Middle gear of a small three-stage gearbox in a cleaning robot; 180,000 a year.

- Turns freely on a fixed steel pin of 2 mm. Datum: face of the post under it; the post above ends at 8.4 mm.
- Driven by an acetal pinion: module 0.6, 12 teeth, shift +0.3, centre 16.8 mm away, teeth from -0.2 to 3.4 mm.
- Drives an acetal gear: module 0.8, 42 teeth, shift -0.3, centre 21.2 mm away, teeth from 3.7 to 8.1 mm. In one of the three gearboxes that gear has 22 teeth and lies 13.2 mm away.
- Reductions: 3.67 to 1 into this gear, and 3.82 to 1 out of it to the 42-tooth gear.
- Torque through it: 0.034 N·m in normal running, 0.13 N·m for moments. Speed up to 540 rpm.
- Closed case, light grease, indoor damp.

The reductions ask for 44 teeth of module 0.6 and 11 of module 0.8, moulded as one piece so that no joint carries the torque. Both neighbours are acetal, so this gear is PA6: unlike plastics wear each other less.

The large wheel is 3 mm wide and ends 0.5 mm below the driven gear, which overlaps it. The pinion is 5 mm wide and covers the driven gear's 4.4. A shift of +0.3 thickens the pinion's few teeth.

At the peak, 131 N·mm at the 5.44 mm tip radius is 24 N. Acting 1.8 mm above a root 1.2 thick and 5 wide, it gives about 35 MPa. That is bearable for moments, though damp nylon has little more to give. The sum leaves out the notch: in sharp corners, nylon cracks first. The pinion's teeth therefore meet their roots in a radius of 0.2 mm. It ends 0.18 mm up the flanks, just short of the driven gear's tips, which stay 0.2 mm off the root. The radius thickens the root to 1.33 mm, which lowers the 35 MPa to 30; the notch that is left raises this by about a third, to 40. That is close to the yield of damp nylon, and bearable only for moments.

A 1 mm recess thins the wheel's web to 2 mm. The bore tapers from 2.28 to 2.14 mm for the core. Three pin gates, evenly spaced in the recess, fill the wheel alike on all sides and keep it round; their stubs stay below its face.

The part in FreeCAD (millimetres):

```python
"""Second gear. It turns about z; z = 0 lies 5.5 mm below the brief's datum, the face of the post under the gear."""

import math
import FreeCAD as App
import Part
from FreeCAD import Vector

RIB_DRAFT = 0.5
BACKLASH = 0.2
GEAR_ROOM = 0.8
GEAR_BORE = 2.2
ROOT_RADIUS = 0.2  # at the pinion's roots; it ends just below the driven gear's tips
SECOND_WHEEL, SECOND_PINION = (0.6, 44, -0.3), (0.8, 11, 0.3)
SECOND_Z = (5.7, 8.7, 13.7)


def polar(r, angle, height=0):
    return Vector(r * math.cos(math.radians(angle)), r * math.sin(math.radians(angle)), height)


def teeth(gear, bottom, top):
    """Involute teeth of 20 degrees, one of them on +x; gear is (module, count, shift), its root below the base circle."""
    m, z, shift = gear
    pressure = math.radians(20)
    base, root, tip = m * z / 2 * math.cos(pressure), m * (z / 2 - 1.25 + shift), m * (z / 2 + 1 + shift)
    mid = 0.55 * base + 0.45 * tip

    def involute(a):
        return math.tan(a) - a

    def half(r):
        return math.degrees((math.pi / 2 + 2 * shift * math.tan(pressure) - BACKLASH / 2) / z + involute(pressure) - involute(math.acos(min(base / r, 1))))

    def flank(a, s):
        return [polar(root, a + s * half(base), bottom)] + [polar(r, a + s * half(r), bottom) for r in (base, mid, tip)]

    edges = []
    for k in range(z):
        a = 360 * k / z
        root1, low1, mid1, tip1 = flank(a, -1)
        root2, low2, mid2, tip2 = flank(a, 1)
        following = flank(360 * ((k + 1) % z) / z, -1)[0]
        edges += [
            Part.LineSegment(root1, low1).toShape(),
            Part.Arc(low1, mid1, tip1).toShape(),
            Part.LineSegment(tip1, tip2).toShape(),
            Part.Arc(tip2, mid2, low2).toShape(),
            Part.LineSegment(low2, root2).toShape(),
            Part.LineSegment(root2, following).toShape(),
        ]
    return Part.Face(Part.Wire(edges)).extrude(Vector(0, 0, top - bottom))


def rounded_teeth(gear, r, bottom, top):
    """Teeth whose flanks meet the root in a radius; for gears with their root below the base circle."""
    m, z, shift = gear
    solid, root = teeth(gear, bottom, top), m * (z / 2 - 1.25 + shift)
    corners = [
        e for e in solid.Edges
        if e.BoundBox.ZLength > (top - bottom) / 2 and math.hypot(e.CenterOfMass.x, e.CenterOfMass.y) < root + 0.01
    ]
    return solid.makeFillet(r, corners)


def room(gear):
    """The radius that a case leaves a gear."""
    return gear[0] * (gear[1] / 2 + 1 + gear[2]) + GEAR_ROOM


wheel = SECOND_WHEEL
small = SECOND_PINION
heights = SECOND_Z
foot = Vector(0, 0, heights[0])

gear = teeth(wheel, heights[0], heights[1])
gear = gear.fuse(rounded_teeth(small, ROOT_RADIUS, heights[1], heights[2])).removeSplitter()

# Ring-shaped recess in the underside
recess = Part.makeCone(room(wheel) - 3.8, room(wheel) - 4, 1, foot).cut(Part.makeCone(3, 3.2, 1, foot))
gear = gear.cut(recess)

# Bore, narrowing upwards by the draft
length = heights[-1] - heights[0]
bore = (GEAR_BORE - 0.06) / 2
gear = gear.cut(Part.makeCone(bore + length * math.tan(math.radians(RIB_DRAFT)), bore, length, foot))

result = gear
Part.show(result)
```
